- Fixes the inner part of a drone's tubular arm in a corner block, sets how far the arm goes in, and stops it from rolling. The arm must come out for repair.
- Datum: middle of the block, on the tube's axis, x outward.
- The carbon tube, 18 mm outside, runs right through. Its upper wall has one 3.1 mm hole at x = 0.
- The block is 36 mm long. Its pocket is 36 wide and 28 high with R4.5 corners, and follows the tube, which rises 2.5 degrees. From x = 17 outward the pocket widens to 38.4 x 30.4, R5.7.
- Two M3 screws come down through the block at y = ±13, square to the level plates.
- The rotor lifts with 75 N at x = 438. A clamp holds the tube again at x = −47.
- Rain and vibration; 8 needed a year.

With the clamp 47 mm inboard, full thrust presses the plug against the block with 75 x (438 + 47) / 47 = 770 N. That calls for metal and a long seat, so I mill it from 6061-T6, 40 mm long. It is anodised before it is bonded, because bare aluminium corrodes against carbon in the rain.

The body is 35.8 x 27.8 mm: 0.2 mm of play lets it slide, and the flat sides stop the arm from rolling. A collar of 38.2 x 30.2 mm starts at x = 17 and meets the step in the pocket, so every arm goes in equally far. It stands proud of the block.

The tube is bonded in an 18.2 mm bore, which leaves 0.1 mm of glue all round. A 3 mm dowel through the upper wall enters the tube's hole and fixes its angle, which keeps the motor upright.

The two M3 threads are 8 mm deep and tilted 2.5 degrees against the body, so that the screws enter straight. Both ends have 0.5 mm chamfers.

CAD program (OpenSCAD, mm):

```openscad
// Arm plug. Doweled and bonded on the tube; it slides into the corner block up to its collar and keeps the arm from rolling.

$fn = 96;
EPS = 0.01;

SIDES = [-1, 1];
M3 = 3;
M3_CORE = 2.5;
LEAD_IN = 0.5;
BOND = 0.2;  // glue gap: on the diameter of a machined seat, on each side of a printed one
PIN_SEAT = 3.02;
DIHEDRAL = 2.5;
BLOCK_L = 36;
PLUG_W = 36;
PLUG_H = 28;
PLUG_R = 4.5;
PLUG_PROUD = 4;
PLUG_PLAY = 0.2;
PLUG_SCREW_Y = 13;
PLUG_TAP = 8;
PLUG_LIP = 1.2;
PLUG_SEAT_X = 17;  // the plug's collar stops on a seat in the block
ARM_D = 18;

// Rounded bar along +x from the origin, chamfered at its x = 0 end
module rounded_bar(w, h, r, l) {
    rotate([90, 0, 90])
        hull()
            for (sx = SIDES, sy = SIDES)
                translate([sx * (w / 2 - r), sy * (h / 2 - r), 0]) {
                    cylinder(r1 = r - LEAD_IN, r2 = r, h = LEAD_IN);
                    translate([0, 0, LEAD_IN])
                        cylinder(r = r, h = l - LEAD_IN);
                }
}

// Seat of the arm tube, with a lead-in at both ends
module bore() {
    r = (ARM_D + BOND) / 2;
    x0 = -BLOCK_L / 2;
    x1 = BLOCK_L / 2 + PLUG_PROUD;
    rotate([90, 0, 90])
        rotate_extrude()
            polygon([
                [0, x0 - EPS],
                [r + LEAD_IN + EPS, x0 - EPS],
                [r, x0 + LEAD_IN],
                [r, x1 - LEAD_IN],
                [r + LEAD_IN + EPS, x1 + EPS],
                [0, x1 + EPS]
            ]);
}

module plug() {
    difference() {
        union() {
            translate([-BLOCK_L / 2, 0, 0])
                rounded_bar(PLUG_W - PLUG_PLAY, PLUG_H - PLUG_PLAY, PLUG_R,
                            BLOCK_L / 2 + PLUG_SEAT_X + EPS);
            // collar
            translate([BLOCK_L / 2 + PLUG_PROUD, 0, 0])
                mirror([1, 0, 0])
                    rounded_bar(PLUG_W + 2 * PLUG_LIP - PLUG_PLAY,
                                PLUG_H + 2 * PLUG_LIP - PLUG_PLAY,
                                PLUG_R + PLUG_LIP,
                                BLOCK_L / 2 + PLUG_PROUD - PLUG_SEAT_X);
        }
        bore();
        // dowel pin
        cylinder(d = PIN_SEAT, h = PLUG_H);
        // screws, square to the tilted arm
        rotate([0, DIHEDRAL, 0])
            for (s = SIDES)
                translate([0, s * PLUG_SCREW_Y, PLUG_H / 2 - PLUG_TAP]) {
                    cylinder(d = M3, h = PLUG_H);
                    translate([0, 0, -2])
                        cylinder(d = M3_CORE, h = 2 + EPS);
                }
    }
}

plug();
```
